Two plastic side plates, each 2.5 mm thick with inner faces 135 mm apart, hold the works of a toy slot machine. One design of cross piece joins them in four places, so 200,000 are needed a year. It passes 4.2 mm bores in the plates; reels and levers with 4.25 mm bores turn on it. In the hardest place it anchors six spring hooks. Measured from the left plate's inner face, they pull 2.6 N at 21, 59 and 97 mm, 22 N at 112, 7 N at 121 and 9 N at 130, all roughly the same way. It goes in from the left after the other pieces are in line, and must come out again for repair. There is 5 mm of free room outside each plate. Indoor use.

The bores call for a plain 4 mm rod, smooth along its length so that reels and levers can turn anywhere on it. The worst bending is under the 22 N spring: about 620 N mm, and 620 / 6.3 mm³ = 98 MPa, easy for bolt steel.

Cold heading suits 200,000 a year and wastes no wire. It forms a 6.5 mm head, 1.5 high, which stops against the left plate. At the other end a groove, 3.2 mm in diameter, takes a standard spring clip, so the rod goes in from one side and comes out without damage. A thread and nut would take longer to fit and could clamp the plates.

From head to groove it measures 140.2 mm over plates that stand 140 apart outside, which leaves 0.2 of play. The tip is chamfered by 0.3 to find the bores. Zinc plating keeps off rust.

CAD program (CadQuery, mm):

```python
"""Tie rod. It runs along +z from the underside of its head at z = 0, which lies on the left plate's outer face, so that plate's inner face is at z = 2.5.
LEFT_X and RIGHT_X are the plates' inner faces, measured from the middle of the machine."""

import cadquery as cq

PLAY = 0.2
ROD_D = 4
ROD_HEAD, ROD_END, GROOVE_D, CLIP_T = (6.5, 1.5), 3, 3.2, 0.6  # DIN 6799 3.2
LEFT_X = -72
RIGHT_X = 63
PLATE_T = 2.5
TIE_L = RIGHT_X - LEFT_X + 2 * PLATE_T + PLAY

length = TIE_L

rod = cq.Workplane("XY").circle(ROD_D / 2).extrude(length + ROD_END)
head = cq.Workplane("XY").circle(ROD_HEAD[0] / 2).extrude(-ROD_HEAD[1])
rod = rod.union(head).faces(">Z").edges().chamfer(0.3)

groove = (
    cq.Workplane("XY")
    .workplane(offset=length)
    .circle(ROD_D)
    .circle(GROOVE_D / 2)
    .extrude(CLIP_T + 0.05)
)

result = rod.cut(groove)
```
